Needed: a standing pan that catches cream from a spinning bowl and keeps it apart from the skim milk thrown out just below.

- Datum: the top of the skim pan's rim, which carries this pan on a flat between radii 51.5 and 53 mm, and rounds down from there to its outside at 55.4 mm.
- The bowl's neck is 40 mm across, turns at 10,000 rpm and sways slightly.
- Skim milk leaves the neck centred at 9.5 mm, in a stream 4 mm high.
- Cream leaves at 25 mm; its lower edge is at 23.3 mm.
- The pan is joined to a surrounding wall of 111.4 mm bore, and to a cream spout whose floor is at 0.8 mm.
- Skim milk that clings underneath must drip inside the skim pan's rim.
- Washed by hand daily. 1,500 a year.

The inner lip has to pass between the two streams. I put it at 19 mm, 4.3 mm below the cream's edge and well above the skim milk. Its radius is 23.5 mm, which leaves 3.5 mm round the swaying neck.

From the lip the pan falls outward at about 46°, so cream runs to the wall. Its underside turns the skim stream down into the pan below.

At radius 46 mm the sheet dips into a rounded groove and rises again to a flat rim. Underneath, that groove is a drip edge, 5.5 mm inside the skim pan's rim. It keeps back about 1.4 millilitres of cream, which I accept.

The flat rim rests on the skim pan and ends at radius 55.5 mm, 0.2 mm short of the wall for welding. Its upper face is level with the spout's floor. The pan is spun from 0.8 mm stainless 304 and polished.

CAD program (CadQuery, mm):

```python
"""Cream pan. Heights are above the bench: the brief's datum, the top of the skim pan's rim, is at z = 258."""

import math
import cadquery as cq

LAP = 0.2  # a side, between sheet pieces that are slid together and welded
SHEET = 0.8
BAND_R = 56.5
LIP_R = 23.5
CREAM_LIP = 277
CREAM_SILL = 258


def outline(points, plane="XZ"):
    """A closed line through (a, b) corners, from a sharp one; a third number is the corner's radius."""
    spots = [cq.Vector(*p[:2]) for p in points]
    line = cq.Workplane(plane).moveTo(*points[0][:2])
    for i, p in enumerate(points[1:], 1):
        if len(p) < 3:
            line = line.lineTo(*p)
            continue
        spot = spots[i]
        back = (spots[i - 1] - spot).normalized()
        on = (spots[(i + 1) % len(spots)] - spot).normalized()
        leg = p[2] / math.tan(back.getAngle(on) / 2)
        a, b = spot + back * leg, spot + on * leg
        line = line.lineTo(a.x, a.y).tangentArcPoint((b.x, b.y), relative=False)
    return line.close()


def shifted(path, t):
    """The path moved t to its right, with concentric corners."""
    spots = [cq.Vector(*p[:2]) for p in path]
    ways = [(b - a).normalized() for a, b in zip(spots, spots[1:])]
    moved = []
    for p, spot, a, b in zip(path, spots, ways[:1] + ways, ways + ways[-1:]):
        q = spot + (a + b).cross(cq.Vector(0, 0, 1)) * (t / (1 + a.dot(b)))
        moved.append((q.x, q.y, *(r + t * math.copysign(1, a.cross(b).z) for r in p[2:])))
    return moved


def wall(path, t=SHEET):
    """The section of a sheet that lies on the right of the path."""
    return path + shifted(path, t)[::-1]


BAND_IN = BAND_R - SHEET
CREAM_PAN = [
    (LIP_R, CREAM_LIP),
    (LIP_R + 2.5, CREAM_LIP, 2.6),
    (46, CREAM_SILL - 1.7, 2.4),
    (48.5, CREAM_SILL + SHEET, 2.4),
    (BAND_IN - LAP, CREAM_SILL + SHEET),
]
profile = wall(CREAM_PAN)

result = outline(profile).revolve(360, (0, 0, 0), (0, 1, 0))
```
